- Closes the rod end of a 25 mm air cylinder, guides the rod, cushions the piston and collects rod leakage. 800 a year, for a cleanroom.
- Datum: mounting face, z toward the piston.
- Plate: 14 mm opening, 6 mm thick; four M5 screws on a 16.5 mm square enter 6.7 mm.
- Tube: 30 mm outside, 25 mm bore, M27 × 1 from 4 to 9.5 mm deep, with a 27.4 mm gasket seat before it. O-ring 25 × 1.5.
- Rod 10 mm; bought bush 10 × 12 × 10; two seals 10 × 14 × 2.8.
- Cushion sleeve, 12 mm, enters 13.5 mm; its seal is 12 × 15.5 × 2.3. A 23 mm bumper lands on the inner face.
- M5 fittings seat 14.5 mm from the axis: leakage upright at z = 9, supply leaning 10° toward the next cylinder at z = 27.
- Needle guide, M5 × 0.5 with O-ring: 30° the other way at z = 27.
- Next axis 31 mm away. Pressure 1.0 MPa.

Along the rod the order is seal, relief chamber, seal, bush, cushion chamber. Whatever passes the inner seal is caught in the 12 mm relief chamber and leaves through the upright port. The bush stays on the pressure side, behind both seals.

This order sets the length. The bush ends at z = 25, and a further 17 mm takes the 13.5 mm sleeve. The body is 32 mm long and the threaded spigot 10 mm.

The piece is turned from 6061 in two chuckings, then milled and drilled, and black anodised. The body is 31 mm round, with flats 29 mm apart that leave 2 mm to a like neighbour.

Once the sleeve has entered its seal, air leaves by a 1.8 mm bypass from the inner face to the needle's seat, then through a 1.2 mm hole to the chamber. A groove 0.7 mm deep across the inner face lets starting air past the seated bumper. A countersink leads the guide's O-ring into its 5.2 mm seat.

The model, in FreeCAD:

```python
"""Rod cover."""

import FreeCAD as App
import Part
from FreeCAD import Vector
from math import cos, radians, sin, tan

BORE = 25
BODY_D, BODY_FLATS = 31, 29
EDGE, THREAD_LEAD_IN = 0.3, 0.2  # broken edges and lead-ins; countersinks beyond a small thread's diameter
BOLT_SQUARE, PILOT_D, PILOT_H, PILOT_PLAY = 16.5, 14, 2, 0.08  # mounting face of 25 mm round cylinders
BOLT_THREAD, BOLT_TAP, BOLT_DRILL = 5, 8, 9.4
ROD_COVER_L = 32
COVER_CHAMFER = 0.5
CREST_PLAY = 0.06  # outside threads are turned so far under their size, class 6g
SPIGOT_L = 10
SPIGOT_THREAD = 27
SPIGOT_THREAD_END = 9
SPIGOT_CHAMFER = 0.7
SPIGOT_LAND = 1.5
GASKET_GROOVE_W = 2.15
GASKET_SEAT_D = 27.4
SPIGOT_THREAD_Z = SPIGOT_LAND + GASKET_GROOVE_W
CHAMBER_D = 12.6
CHAMBER_CHAMFER = 0.5
CUSHION_GROOVE_D, CUSHION_GROOVE_W, CUSHION_LAND = 15.5, 2.65, 1.5
START_GROOVE_R, START_GROOVE_DEPTH = 1.5, 0.7  # lets air past the seated bumper, onto the whole piston
ROD_WAY_D, ROD_GROOVE_D, ROD_GROOVE_W, ROD_GROOVES_Z = 10.4, 14, 3.15, (2, 11)
RELIEF_D, RELIEF_CHAMBER_Z = 12, 6.85
BUSH_D = 12
BUSH_L = 10
BUSH_Z = 15
PORT_THREAD, PORT_R = 5, 14.5  # the spot faces lie this far from the axis
PORT_LEAN = 10
ROD_PORT_Z = 27
RELIEF_PORT_Z = 9
SPOT_D, PORT_TAP, PORT_DRILL, PORT_WAY_D, RELIEF_WAY_D = 8.5, 4.7, 6, 2.5, 1.5
NEEDLE_LEAN = 30
ROD_NEEDLE_Z = 27
GUIDE_THREAD = 5
GUIDE_PITCH = 0.5
GUIDE_RELIEF_D = 4.3
GUIDE_RELIEF_W = 1.1
GUIDE_CORD, GUIDE_SEAT_D = 0.6, 5.2  # an O-ring in the thread's relief seals the guide
GUIDE_MOUTH_D, GUIDE_MOUTH_ANGLE = GUIDE_RELIEF_D + 2 * GUIDE_CORD, 60  # the countersink that leads this O-ring into its seat
SEAT_TAP, SEAT_DEPTH, SEAT_D, BYPASS_D, BYPASS_R = 4, 6, 1.2, 1.8, 9.6
ROD_D = 10
TAP_DRILLS = {2.5: 2.05, 3: 2.5, 4: 3.3, 5: 4.2, 8: 7, 10: 8.8}
Z_AXIS = Vector(0, 0, 1)


def half_section(points):
    """A closed outline of (radius, z), to be revolved about Z."""
    corners = [Vector(r, 0, z) for r, z in points]
    return Part.Face(Part.makePolygon([*corners, corners[0]]))


def point_length(diameter, angle=118):
    return diameter / 2 / tan(radians(angle / 2))


def drilled(*steps, angle=180, lead_in=0):
    """A stepped hole down from z = 0; each step is (diameter, depth)."""
    points, top = [(0, 0), *([(steps[0][0] / 2 + lead_in, 0)] if lead_in else [])], lead_in
    for diameter, depth in steps:
        points += [(diameter / 2, -top), (diameter / 2, -depth)]
        top = depth
    points.append((0, -top - point_length(diameter, angle)))
    return half_section(points).revolve(Vector(0, 0, 0), Z_AXIS, 360)


def radial(lean, z):
    """A seat on a cover: z points outward, leaning from the top toward +x."""
    out = Vector(sin(radians(lean)), cos(radians(lean)), 0)
    return App.Placement(out * PORT_R + Vector(0, 0, z), App.Rotation(Z_AXIS, out))


RELIEF_SEAT = radial(0, RELIEF_PORT_Z)
ROD_PORT_SEAT, ROD_NEEDLE_SEAT = radial(PORT_LEAN, ROD_PORT_Z), radial(-NEEDLE_LEAN, ROD_NEEDLE_Z)
WAY_DEPTH = PORT_R - ROD_D / 2  # cross holes run out into the chambers


def cover_outline(length):
    """Pilot, body, centring land, gasket groove, thread and nose."""
    pilot, body, land, thread, nose = (PILOT_D - PILOT_PLAY) / 2, BODY_D / 2, (GASKET_SEAT_D - PILOT_PLAY) / 2, (SPIGOT_THREAD - CREST_PLAY) / 2, BORE / 2
    return [(pilot - EDGE, -PILOT_H), (pilot, EDGE - PILOT_H), (pilot, 0), (body - COVER_CHAMFER, 0), (body, COVER_CHAMFER),
            (body, length - EDGE), (body - EDGE, length), (land, length), (land, length + SPIGOT_LAND),
            (BORE / 2, length + SPIGOT_LAND), (BORE / 2, length + SPIGOT_THREAD_Z),
            (thread, length + SPIGOT_THREAD_Z), (thread, length + SPIGOT_THREAD_END - SPIGOT_CHAMFER), (thread - SPIGOT_CHAMFER, length + SPIGOT_THREAD_END),
            (nose, length + SPIGOT_THREAD_END), (nose, length + SPIGOT_L - EDGE), (nose - EDGE, length + SPIGOT_L)]


def cushion_groove_z(length):
    return length + SPIGOT_L - CUSHION_LAND - CUSHION_GROOVE_W


def cut_seat(body, place, hole):
    """Cuts a spot face and the hole below it."""
    spot = Part.makeCylinder(SPOT_D / 2, 2)
    for tool in (spot, hole):
        body = body.cut(tool.transformed(place.toMatrix()))
    return body


def cover(length, floor, port_seat, needle_seat):
    """The blank, before the rod's way and the relief port: the outside, the port chamber, the mounting holes, the supply port and the needle seat."""
    face = length + SPIGOT_L
    bolt_hole = drilled((BOLT_THREAD, BOLT_TAP), (TAP_DRILLS[BOLT_THREAD], BOLT_DRILL), angle=118, lead_in=THREAD_LEAD_IN)
    port = drilled((PORT_THREAD, PORT_TAP), (TAP_DRILLS[PORT_THREAD], PORT_DRILL), (PORT_WAY_D, WAY_DEPTH))
    seat = drilled((GUIDE_SEAT_D, GUIDE_RELIEF_W), (GUIDE_THREAD, SEAT_TAP), (GUIDE_THREAD - GUIDE_PITCH, SEAT_DEPTH), (SEAT_D, WAY_DEPTH))
    bypass = needle_seat.multVec(Vector(0, 0, BYPASS_R - PORT_R))
    body = half_section([(0, -PILOT_H), *cover_outline(length), (CHAMBER_D / 2 + CHAMBER_CHAMFER, face),
                         (CHAMBER_D / 2, face - CHAMBER_CHAMFER), (CHAMBER_D / 2, floor), (0, floor)]).revolve(Vector(0, 0, 0), Z_AXIS, 360)
    body = body.common(Part.makeBox(BODY_FLATS, 2 * BODY_D, 3 * face, Vector(-BODY_FLATS / 2, -BODY_D, -1.5 * face)))
    body = body.cut(Part.makeCylinder(CUSHION_GROOVE_D / 2, CUSHION_GROOVE_W, Vector(0, 0, cushion_groove_z(length))))
    for x in (-BOLT_SQUARE / 2, BOLT_SQUARE / 2):
        for y in (-BOLT_SQUARE / 2, BOLT_SQUARE / 2):
            place = App.Placement(Vector(x, y, 0), App.Rotation(Vector(1, 0, 0), 180))
            body = body.cut(bolt_hole.transformed(place.toMatrix()))
    for place, hole in ((port_seat, port), (needle_seat, seat)):
        body = cut_seat(body, place, hole)
    mouth = Part.makeCone(GUIDE_MOUTH_D / 2, 0, point_length(GUIDE_MOUTH_D, GUIDE_MOUTH_ANGLE), Vector(0, 0, 0), Vector(0, 0, -1))
    body = body.cut(mouth.transformed(needle_seat.toMatrix()))
    body = body.cut(Part.makeCylinder(BYPASS_D / 2, face, bypass))
    start_groove = Part.makeCylinder(START_GROOVE_R, BODY_D / 2, Vector(0, 0, face + START_GROOVE_R - START_GROOVE_DEPTH),
                                     needle_seat.Rotation.multVec(Z_AXIS))
    return body.cut(start_groove)


ROD_COVER_WAY = [(ROD_WAY_D / 2 + EDGE, -PILOT_H), (ROD_WAY_D / 2, EDGE - PILOT_H), (ROD_WAY_D / 2, BUSH_Z), (BUSH_D / 2, BUSH_Z),
                 (BUSH_D / 2, BUSH_Z + BUSH_L - CHAMBER_CHAMFER), (CHAMBER_D / 2, BUSH_Z + BUSH_L)]

blank = cover(ROD_COVER_L, BUSH_Z + BUSH_L, ROD_PORT_SEAT, ROD_NEEDLE_SEAT)
relief_port = drilled((PORT_THREAD, PORT_TAP), (TAP_DRILLS[PORT_THREAD], PORT_DRILL), (RELIEF_WAY_D, WAY_DEPTH))
rod_way = half_section([(0, -PILOT_H), *ROD_COVER_WAY, (0, BUSH_Z + BUSH_L)]).revolve(Vector(0, 0, 0), Z_AXIS, 360)
body = blank.cut(rod_way)
for z in ROD_GROOVES_Z:
    body = body.cut(Part.makeCylinder(ROD_GROOVE_D / 2, ROD_GROOVE_W, Vector(0, 0, z)))
body = body.cut(Part.makeCylinder(RELIEF_D / 2, ROD_GROOVE_W, Vector(0, 0, RELIEF_CHAMBER_Z)))
body = cut_seat(body, RELIEF_SEAT, relief_port)

result = body.removeSplitter()
Part.show(result)
```
